A bought swivel castor has to be bolted under the welded frame of a 12.5 t vehicle, inside an open-bottomed box between four upright plates. From the swivel axis, the box's walls stand 196 mm inboard, 229 mm outboard, and 197 mm ahead and behind; the castor's top plate measures 200 × 160 mm and has four M16 threads on 160 × 120, the longer side across the vehicle, with the screws coming from above. The castor carries up to 28 kN, its wheels trail 75 mm from the axis in any direction, and 240 mountings are needed a year.

With walls on all four sides, one flat plate that fills the box gives the castor a seat and can be welded all round: 425 × 394 mm, laser-cut from S355, with four drilled holes of 17.5 mm for M16.

The thickness follows from bending. If only the front and rear walls held it, 28 kN on a 160 mm long seat would give 14,000 × (197 − 40) = 2.2 kN m. The trailing wheels add half of 28 × 0.075, about 1.05 kN m. Through the bolt holes 390 mm of width remain, so 25 mm of plate sees 3.25 kN m over 40,600 mm³, or 80 MPa. The other two walls lower that further.

No ribs are needed, and the top stays clear for a key on the screws.

The model, in CadQuery:

```python
"""Castor pad."""

import cadquery as cq

HALF_W = 800
SKIN = 3
PLATE, OUTER_T, PAD_T = 12, 10, 25
BAY_X, OUTER_X = 350, HALF_W - SKIN - OUTER_T  # inner faces of the inner and outer webs
BOX_X = BAY_X + PLATE
DIAPHRAGM_Y = 674
END_Y = 1080
CASTOR_X = 558
CASTOR_Y = 883
CASTOR_BOLTS = (160, 120)
CLEAR = {3: 3.4, 4: 4.5, 5: 5.5, 6: 6.6, 8: 9, 10: 11, 12: 13.5, 16: 17.5, 20: 22}

u0, u1 = BOX_X - CASTOR_X, OUTER_X - CASTOR_X
v0, v1 = CASTOR_Y - END_Y, CASTOR_Y - DIAPHRAGM_Y - PLATE

pad = (
    cq.Workplane("XY")
    .moveTo((u0 + u1) / 2, (v0 + v1) / 2)
    .rect(u1 - u0, v1 - v0)
    .rarray(*CASTOR_BOLTS, 2, 2)
    .circle(CLEAR[16] / 2)
    .extrude(PAD_T)
)

result = pad
```
